Please design the leg for a floor-standing strip scanner. Four legs carry the machine, and any leg must fit any corner.

Datum: centre of the leg's lower end. Below sits an 80 x 80 mm foot plate with four M8 screws at (±20, ±20), reaching 20 mm into the leg. A round boss, 26 mm across and 10 mm high, rises from its middle. Above, at 235 mm, lies an 80 mm wide cross member with two M8 screws, reaching 16 mm in. They take two diagonally opposite places of the same pattern, on one diagonal or the other depending on the corner.

A cabinet and a cable tray hang on the legs by M6 screws, 20 mm to one side of a face's centreline, at heights between 40 and 215 mm. Their heights are set at assembly.

Worst load, with the machine about to tip: 785 N down, and 125 N sideways at the floor, 50 mm below the leg. Dry hall with oil mist. We need 80 a year.

The leg has to take screws at both ends and accessories at heights that are only settled at assembly. An extruded 80 x 80 section in 6063-T6 with two 8 mm slots in each face does both. The slots lie 20 mm off the centreline, where the M6 screws come, and slot nuts slide to any height.

Four 6.8 mm core bores at (±20, ±20) are already the tapping size for M8. The shop saws the profile to 235 mm and taps 25 mm deep at each end, with no drilling jig. That takes the 20 mm of screw below and the 16 mm above.

The hollow middle clears the foot plate's 26 mm boss.

Strength is ample. The sideways force gives 125 x 0.285 = 36 N m at the upper joint, or 36 / 0.04 = 900 N on one of its two M8 screws. All four legs are identical and have no handed features.

CAD program (CadQuery, mm):

```python
"""Leg."""

import cadquery as cq

SIDE, SIDE_R, SLOT_AT, CORE_D = 80, 4, 20, 6.8
HALF = SIDE / 2
SLOT_W, SLOT_LIP, SLOT_ROOM, SLOT_DEPTH = 8, 4.5, 16, 12.2
LEG_L = 235


def t_slot():
    """Slot 8, open toward +X."""
    flank = [(HALF, SLOT_W / 2), (HALF - SLOT_LIP, SLOT_W / 2), (HALF - SLOT_LIP, SLOT_ROOM / 2), (HALF - SLOT_LIP - 3, SLOT_ROOM / 2), (HALF - SLOT_DEPTH, SLOT_W / 2 + 0.3)]
    return cq.Workplane("XY").polyline(flank + [(u, -v) for u, v in reversed(flank)]).close().extrude(LEG_L)


def rounded_bar(width, height, r):
    return cq.Workplane("XY").rect(width, height).extrude(LEG_L).edges("|Z").fillet(r)


def profile():
    body = rounded_bar(SIDE, SIDE, SIDE_R)
    for angle in (0, 90, 180, 270):
        for v in pair(SLOT_AT):
            body = body.cut(t_slot().translate((0, v, 0)).rotate((0, 0, 0), (0, 0, 1), angle))
    body = body.cut(cq.Workplane("XY").pushPoints(CORES).circle(CORE_D / 2).extrude(LEG_L))
    # hollows
    body = body.cut(rounded_bar(74, 19, 2)).cut(rounded_bar(19, 74, 2))
    body = body.cut(rounded_bar(24, 24, 2))
    for u, v in grid(pair(67.5 / 2), pair(67.5 / 2)):
        body = body.cut(rounded_bar(6.5, 6.5, 1.5).translate((u, v, 0)))
    return body


def grid(us, vs):
    return [(u, v) for u in us for v in vs]


def pair(size):
    return -size, size


CORES = grid(pair(SLOT_AT), pair(SLOT_AT))
CORE_THREAD = 25
THREAD_D = 8

threads = cq.Workplane("XY").pushPoints(CORES).circle(THREAD_D / 2).extrude(CORE_THREAD)

leg = profile().cut(threads).cut(threads.translate((0, 0, LEG_L - CORE_THREAD)))

result = leg
```
